- Joins two driven axes at a palletizing robot's wrist: A5 horizontal, A6 vertical and 300 mm ahead.
- Datum: A5's axis in the robot's middle plane.
- A5 reducer: flange seat 10 to the right, pilot 195, 24 M10 threads in its own flange on circle 224. Its motor: face 60 to the left, pilot 130, four M10 on 165. The motor's shaft carries the reducer's input gear.
- A6 reducer: seat 200 below, pilot 195, 12 M10 on 226. Its motor: face 80 below, 110 from A6, 80° round to the left from straight ahead. A spur stage between them runs in oil.
- A tube 70 across stands on A6.
- Load: 470 kg on A6; A5 gives up to 6.4 kN m.
- Stops at −112° and +47° of A5. They are two buffers on the arm, 40 across and 20 high, 178 from A5 and 15 to the left. With A5 at 0 their feet stand 168° and 207° round from straight ahead, over the top.
- Zeroing gauge on the arm: its pin runs parallel to A5, 133 from it and 5° above straight ahead, and finds a V notch in the hub's right face at A5 = 0.
- Conduit holder: seat 208 ahead, 48 to the right and 84 below, two M6 56 apart.
- Gear cover over the spur stage: 96 x 84, four M5 on 76 x 64, face 130 to the right, centred 286 ahead and 146 below.
- IP65.
- 400 a year.

Two gear rooms, two motor seats and the neck between them have to hold oil and stay in line. One cored sand casting does that without a joint. I take ductile iron: it is more than twice as stiff as aluminium, and its M10 threads hold without inserts.

The A5 hub is about 292 mm across, so the screw circle lies in solid wall. Its 24 screws pass through from the motor's side, 70 mm of iron, into the reducer's flange. That long grip keeps them tight.

A5's two pilots, 195 and 130, are finished in one holding. An offset there would run the input gear out of true.

The neck gets deeper toward A5, where the bending from the load is greatest, and a pocket is cored into it. The A6 motor stands on a pedestal beside the axis, so the 70 mm bore for the tube stays free. A window of 50 x 28 mm opens on the spur stage.

Two lugs are cast on the hub for the end stops. Milled faces end on 45° slopes, so cutters run out cleanly.

CAD program (CadQuery, mm):

```python
"""Swing frame."""

import math
import cadquery as cq

A6_OUT = 300
TOOL_DOWN = 260
A5_RANGE = (-110, 45)
OVERRUN = 2
NOTCH_ANGLE, NOTCH_DEEP, NOTCH_LONG = 120, 1.5, 16  # a milled V across the pin's way
STOCK = 3  # machining stock on castings
LEAD_IN = 1  # chamfer at pilots
RUN_OUT = 2  # a milled face ends on a cast slope of 45 degrees, which starts so far under it
SLOPE = RUN_OUT + STOCK  # that slope's width as cast
MILL_D = 19.05  # the end mill that cuts the castings
PITCH = {5: 0.8, 6: 1, 10: 1.5}
CLEARANCE = {10: 11}
A5_REDUCER = dict(body=195, ring=(45, 70), case_screws=(224, 24, 10, 90))
A6_REDUCER = dict(body=195, ring=(-10, 38), case_screws=(226, 12, 10, 65))
SMALL_MOTOR = dict(side=142, plate=14, pilot=130, circle=165, screw=10, screw_length=25)
A6_STAGE = dict(module=2, pinion=27, wheel=83, tube=(60, 70))
A5_OUTPUT = 80
A5_MOTOR_FACE = -60
FLANGE_THICK, A6_MOTOR_FACE, A6_MOTOR_BEARING, A5_MOTOR_TILT = 22, -80, 80, 22
A6_OUTPUT = FLANGE_THICK - TOOL_DOWN
WRIST_BUFFER = (40, 20)
A5_RIB_ENDS = (168, 207)
A5_RIB_TOP = -36
A5_STOP_Z = -15
A5_LUG_R = 189
WRIST_HUB_R, WRIST_HUB_LEFT, GEARBOX_R, GEARBOX_TOP = 146, 98, 128, -92
WRIST_NECK_ROWS = [(10, -4, 90, -150, 60, 5), (70, -5, 94, -181, 100, 5), (130, -6, 96, -193, 30, 5), (190, -22, 100, -196, -70, 5), (270, -60, 108, -196, -98, 5)]
GEAR_COVER = (96, 84)
THIN_HOLDER = dict(pitch=56, long=22, screw=6)


def polar(r, angle, centre=(0, 0)):
    return centre[0] + r * math.cos(math.radians(angle)), centre[1] + r * math.sin(math.radians(angle))


def pos(x, y=0, z=0):
    return cq.Location(cq.Vector(x, y, z))


def rot(angle):
    """A turn about Z."""
    return cq.Location(cq.Vector(0, 0, 0), cq.Vector(0, 0, 1), angle)


HERE = pos(0)
FLIP = cq.Location(cq.Vector(0, 0, 0), cq.Vector(1, 0, 0), 180)
SIDE = cq.Location(cq.Plane.named("XZ"))
ALONG_X = cq.Location(cq.Plane.named("YZ"))


def up(z):
    return pos(0, 0, z)


def down(z):
    return pos(0, 0, z) * FLIP


def corners(points):
    """For each corner (x, y, radius): where its rounding starts, its middle and its end; a sharp corner is one point."""
    out = []
    for before, here, after in zip([points[-1], *points], points, [*points[1:], points[0]]):
        p = cq.Vector(*here[:2])
        if len(here) == 2:
            out.append([p])
            continue
        a, b = (cq.Vector(*before[:2]) - p).normalized(), (cq.Vector(*after[:2]) - p).normalized()
        half = math.acos(a.dot(b)) / 2
        leg = here[2] / math.tan(half)
        out.append([p + a * leg, p + (a + b).normalized() * (here[2] / math.sin(half) - here[2]), p + b * leg])
    return out


def profile(points, at=HERE):
    """A closed outline through the corners (x, y) or (x, y, radius)."""
    spots = corners(points)
    path = cq.Workplane(cq.Plane(at)).moveTo(spots[0][0].x, spots[0][0].y)
    for k, spot in enumerate(spots):
        if k:
            path = path.lineTo(spot[0].x, spot[0].y)
        if len(spot) == 3:
            path = path.threePointArc((spot[1].x, spot[1].y), (spot[2].x, spot[2].y))
    return path.close()


def oblong(w, h, r=0, centre=(0, 0)):
    return [(centre[0] + i * w / 2, centre[1] + j * h / 2, r)[:3 if r else 2] for i, j in ((1, -1), (1, 1), (-1, 1), (-1, -1))]


def turned(points, at=HERE):
    """A revolve of the corners (r, z) about Z."""
    return profile(points, at * SIDE).revolve(360, (0, 0, 0), (0, 1, 0))


def slab(points, z0, z1, at=HERE):
    """An extrusion of the corners (x, y) from z0 to z1."""
    return profile(points, at * up(z0)).extrude(z1 - z0)


def blend(low, z0, high, z1, at=HERE):
    """A straight loft between two outlines."""
    wires = [profile(p, at * up(z)).val() for p, z in ((low, z0), (high, z1))]
    return cq.Workplane(obj=cq.Solid.makeLoft(wires, True))


def milled_lug(w, h, z0, at):
    """A cast lug with blended corners, w by h under the slope round its end, which is milled off at its place."""
    outline = [[math.copysign(abs(v) ** 0.25, v) for v in polar(1, 90 * k + turn)] for k in range(4) for turn in (0, 1, 10, 30, 45, 60, 80, 89)]
    levels = [((STOCK - z0) * 0.04, z0), (0, STOCK - SLOPE), (-SLOPE, STOCK)]
    ends = [[cq.Vector(x * (w / 2 + grow), y * (h / 2 + grow), z) for x, y in outline] for grow, z in levels]
    wires = [cq.Wire.assembleEdges([cq.Edge.makeSpline(points, periodic=True)]) for points in ends]
    return cq.Workplane(obj=cq.Solid.makeLoft(wires, True).moved(at))


def round_about(circle, count, start=0):
    return [pos(*polar(circle / 2, start + 360 * k / count)) for k in range(count)]


def grid(w, h):
    return [pos(*p) for p in oblong(w, h)]


def pair(pitch):
    return [pos(0, side * pitch / 2) for side in (-1, 1)]


def drilling(at, d, depth, tap=0, tap_depth=0):
    """What a drilling takes away."""
    r = d / 2
    mouth = [(tap / 2, 1), (tap / 2, -tap_depth), (r, -tap_depth)] if tap else [(r, 1)]
    return turned([(0, 1), *mouth, (r, -depth), (0, -depth - 0.6 * r)], at).val()


def seat(at, d, inner=0, high=STOCK + 1, pilot=False):
    """What a round seat takes away."""
    r = d / 2
    top = [(r, high - LEAD_IN), (r + LEAD_IN + 0.5, high + 0.5)] if pilot else [(r, high)]
    return turned([(inner / 2, 0), (r, 0), *top, (inner / 2, top[-1][1])], at).val()


def land(at, w, h, high=STOCK + 1):
    """What an oblong seat takes away."""
    return slab(oblong(w, h, MILL_D / 2), 0, high, at).val()


def notch(at, long=NOTCH_LONG):
    """What a V along X takes away."""
    r, half = (NOTCH_DEEP + 1) * math.tan(math.radians(NOTCH_ANGLE / 2)), long / 2
    vee = slab([(0, -NOTCH_DEEP), (r, 1), (-r, 1)], -half, half, at * ALONG_X)
    for x in (-half, half):
        vee = vee.union(turned([(0, -NOTCH_DEEP), (r, 1), (0, 1)], at * pos(x) * rot(90)))
    return vee.val()


def tapped(at, size, deep, pitch=0, drill_depth=0):
    lead = pitch or PITCH[size]
    return drilling(at, round(size - lead + 0.01, 1), drill_depth or deep + 3 * lead, size, deep)


def through(at, size, deep):
    return drilling(at, CLEARANCE[size], deep)


def section(x, y0, y1, z0, z1, n, mid, slope):
    """The outline across X at x: y0 to y1 wide at height mid, z0 to z1 high, n full.

    Both halves lean in from mid by slope, the draft."""
    y, half, edges = (y0 + y1) / 2, (y1 - y0) / 2, []
    turns = [k * math.pi / 400 for k in range(401)]
    rise = [abs(math.sin(t)) ** (2 / n) if 0 < k < 400 else 0 for k, t in enumerate(turns)]
    across = [math.copysign(abs(math.cos(t)) ** (2 / n), math.cos(t)) for t in turns]
    for high in (z1 - mid, z0 - mid):
        lean = min(slope * abs(high), 0.6 * half)
        fine = [cq.Vector(x, y + (half - lean * r) * a, mid + high * r) for a, r in zip(across, rise)]
        run = [0]
        for a, b in zip(fine, fine[1:]):
            run.append(run[-1] + (b - a).Length)
        points = [fine[0]]
        for k in range(1, 12):
            s = run[-1] * k / 12
            i = sum(length <= s for length in run) - 1
            points.append(fine[i] + (fine[i + 1] - fine[i]) * ((s - run[i]) / (run[i + 1] - run[i])))
        points.append(fine[-1])
        ways = [cq.Vector(0, -lean, way * high).normalized() * (run[-1] / 12) for way in (1, -1)]
        edges.append(cq.Edge.makeSpline(points, tangents=ways, parameters=list(range(13)), scale=False))
    return cq.Wire.assembleEdges(edges)


def even(rows, count):
    """Rows at even steps, on curves that pass through the given ones and never overshoot them."""
    steps = [math.hypot(b[0] - a[0], max(abs(v - u) for u, v in zip(a[1:5], b[1:5]))) for a, b in zip(rows, rows[1:])]
    rates = [[(v - u) / h for u, v in zip(a, b)] for a, b, h in zip(rows, rows[1:], steps)]
    slopes = [rates[0], *([2 * p * q / (p + q) if p * q > 0 else 0 for p, q in zip(a, b)] for a, b in zip(rates, rates[1:])), rates[-1]]
    out = []
    for i in range(count):
        s, k = i * sum(steps) / (count - 1), 0
        while k < len(steps) - 1 and s > steps[k]:
            s, k = s - steps[k], k + 1
        t, h = s / steps[k], steps[k]
        out.append([(1 + 2 * t) * (1 - t) ** 2 * a + t * (1 - t) ** 2 * h * p + t * t * (3 - 2 * t) * b + t * t * (t - 1) * h * q
                    for a, b, p, q in zip(rows[k], rows[k + 1], slopes[k], slopes[k + 1])])
    return out


def body(rows, count=40, draft=2):
    """A smooth solid along X through rows."""
    rows = even([(*r, (r[3] + r[4]) / 2) for r in rows], count)
    near = [(rows[max(k - 1, 0)], rows[min(k + 1, len(rows) - 1)]) for k in range(len(rows))]
    steep = [min(math.hypot(1, max(abs(b[1] - a[1]), abs(b[2] - a[2])) / (b[0] - a[0])), 4) for a, b in near]
    return cq.Workplane(obj=cq.Solid.makeLoft([section(*r, math.tan(math.radians(draft)) * s) for r, s in zip(rows, steep)]))


def centres(stage):
    return stage["module"] * (stage["pinion"] + stage["wheel"]) / 2


def case_holes(reducer):
    circle, count = reducer["case_screws"][:2]
    return round_about(circle, count, 180 / count)


def motor_holes(motor):
    return round_about(motor["circle"], 4, 45)


A5_CASE_AT = SIDE * down(A5_OUTPUT)
A6_AT = pos(A6_OUT, 0, A6_OUTPUT)
A5_MOTOR_AT = SIDE * rot(180 - A5_MOTOR_TILT) * down(A5_MOTOR_FACE)
A6_MOTOR_AT = pos(*polar(centres(A6_STAGE), A6_MOTOR_BEARING, (A6_OUT, 0)), A6_MOTOR_FACE) * rot(90)
WRIST_HOLDER = pos(208, -48, -84) * rot(90)
GEAR_COVER_AT = cq.Location(cq.Plane((A6_OUT - 14, -GEARBOX_R - 2, -146), (1, 0, 0), (0, -1, 0)))
GEAR_WINDOW = oblong(50, 28, 10, (0, 14))
GEAR_COVER_SCREWS = grid(GEAR_COVER[0] - 20, GEAR_COVER[1] - 20)
A5_PLUGS = [A5_MOTOR_AT * pos(side * 86) for side in (-1, 1)]
A6_PLUGS = [pos(*polar(66, -50, (A6_OUT, 0)), A6_MOTOR_FACE)]
A5_GAUGE = rot(5) * pos(133, 0, 178)
GAUGE_REACH = 168
A5_NOTCH = notch(SIDE * A5_GAUGE * up(-GAUGE_REACH), NOTCH_LONG / 2)


def case_seats(reducer, at, d):
    """The face and pilot that take a reducer's case."""
    face, case = at * down(reducer["ring"][1]), reducer["body"]
    return [seat(face, d, case - 20), seat(face * up(-18), case, case - 20, 18, True)]


def motor_seats(motor, at, d, deep):
    pilot = motor["pilot"]
    return [seat(at, d, pilot - 20), seat(at * up(-deep), pilot, pilot - 40, deep, True)]


def case_taps(reducer, at):
    _, _, size, length = reducer["case_screws"]
    low, high = reducer["ring"]
    return [tapped(at * p * down(high), size, length - (high - low) + 4) for p in case_holes(reducer)]


def motor_taps(motor, at):
    return [tapped(at * p, motor["screw"], motor["screw_length"] - motor["plate"] + 3) for p in motor_holes(motor)]


def holder_taps(holder, at):
    return [tapped(at * p, holder["screw"], 2 * holder["screw"] + 1) for p in pair(holder["pitch"])]


def holder_seat(holder, at):
    return land(at, holder["long"] + 12, holder["pitch"] + 28)


A5_SEAT, A6_SEAT, GEARBOX = A5_OUTPUT - A5_REDUCER["ring"][1], A6_OUTPUT + A6_REDUCER["ring"][1], pos(A6_OUT)


def wrist_skin():
    side = SMALL_MOTOR["side"] + 4
    skin = (
        turned([(0, A5_SEAT + STOCK), (WRIST_HUB_R + 2 - SLOPE, A5_SEAT + STOCK), (WRIST_HUB_R + 2, A5_SEAT - RUN_OUT), (WRIST_HUB_R - 2, -WRIST_HUB_LEFT, 10), (0, -WRIST_HUB_LEFT)],
               SIDE * rot(180))
        .union(body(WRIST_NECK_ROWS, count=14))
        .union(turned([(0, A6_SEAT - STOCK), (GEARBOX_R + 1 - SLOPE, A6_SEAT - STOCK), (GEARBOX_R + 1, A6_SEAT + RUN_OUT), (GEARBOX_R - 2, GEARBOX_TOP, 18), (90, GEARBOX_TOP, 6),
                       (86, A6_MOTOR_FACE - RUN_OUT), (86 - SLOPE, A6_MOTOR_FACE + STOCK), (0, A6_MOTOR_FACE + STOCK)], GEARBOX))
        .union(blend(oblong(side, side, 18), -28, oblong(84, 70, 32, (-22, 0)), -96, A6_MOTOR_AT))  # pedestal of the A6 motor
        .union(slab(oblong(side, side, 18), -28, -RUN_OUT, A6_MOTOR_AT))
        .union(blend(oblong(side, side, 18), -RUN_OUT, oblong(side - 2 * SLOPE, side - 2 * SLOPE, 18 - SLOPE), STOCK, A6_MOTOR_AT))
        .union(milled_lug(26, 76, -50, WRIST_HOLDER))
        .union(milled_lug(*(size + RUN_OUT for size in GEAR_COVER), -30, GEAR_COVER_AT))
    )
    for angle, limit, way in zip(A5_RIB_ENDS, A5_RANGE, (-1, 1)):  # stop lugs, square to their buffers
        face = way * WRIST_BUFFER[1]
        outline = [(135, face), (A5_LUG_R, face, 2), (A5_LUG_R, face + way * 20, 8), (120, face + way * 56)]
        skin = skin.union(slab(outline, A5_RIB_TOP, 2 * A5_STOP_Z - A5_RIB_TOP, SIDE * rot(angle + limit + way * OVERRUN)))
    return skin


def wrist_rooms():
    case, motor = A5_REDUCER["body"] / 2, SMALL_MOTOR["pilot"] / 2 - STOCK
    return (
        turned([(0, 40), (case - STOCK, 40), (case - STOCK, A5_SEAT - 16), (case + 2, A5_SEAT - 17), (case + 2, -34), (motor, -34), (motor, A5_MOTOR_FACE - STOCK),
                (125, A5_MOTOR_FACE - STOCK), (130, -130), (0, -130)], SIDE * rot(180))
        .union(turned([(0, -230), (case - STOCK, -230), (case - STOCK, A6_SEAT + 16), (case + 2, A6_SEAT + 17), (case + 2, -108, 8), (32, -108), (32, -50), (0, -50)], GEARBOX))
        .union(turned([(0, -75), (16, -75), (35, -62, 4), (38, -26), (motor, -13), (motor, 30), (0, 30)], A6_MOTOR_AT))
        .union(slab([(78, -158, 6), (158, -172, 10), (158, -62, 6)], -68, 50, SIDE))  # pocket in the neck
        .union(slab(GEAR_WINDOW, -50, 20, GEAR_COVER_AT))  # window on the spur stage
    )


def wrist_seats():
    return [*case_seats(A5_REDUCER, A5_CASE_AT, 304), *motor_seats(SMALL_MOTOR, A5_MOTOR_AT, 246, 12), *case_seats(A6_REDUCER, A6_AT, 266),
            *motor_seats(SMALL_MOTOR, A6_MOTOR_AT, 200, 12), seat(GEARBOX * up(A6_MOTOR_FACE), 176, 50), seat(GEARBOX * up(-109), A6_STAGE["tube"][1], 0, A6_MOTOR_FACE + 109, True),
            holder_seat(THIN_HOLDER, WRIST_HOLDER), land(GEAR_COVER_AT, GEAR_COVER[0] + 8, GEAR_COVER[1] + 8)]


def wrist_holes():
    grip = A5_SEAT - A5_MOTOR_FACE
    return [*(through(A5_CASE_AT * p * down(A5_REDUCER["ring"][1]), 10, grip + 1) for p in case_holes(A5_REDUCER)), *case_taps(A6_REDUCER, A6_AT),
            *motor_taps(SMALL_MOTOR, A5_MOTOR_AT), *motor_taps(SMALL_MOTOR, A6_MOTOR_AT), *holder_taps(THIN_HOLDER, WRIST_HOLDER),
            *(tapped(GEAR_COVER_AT * p, 5, 11) for p in GEAR_COVER_SCREWS), *(tapped(p, 10, 11, 1, 30) for p in A5_PLUGS + A6_PLUGS)]


frame = wrist_skin().cut(wrist_rooms()).val()
for group in (wrist_seats(), wrist_holes(), [A5_NOTCH]):
    frame = frame.cut(*group)

result = cq.Workplane(obj=frame)
```
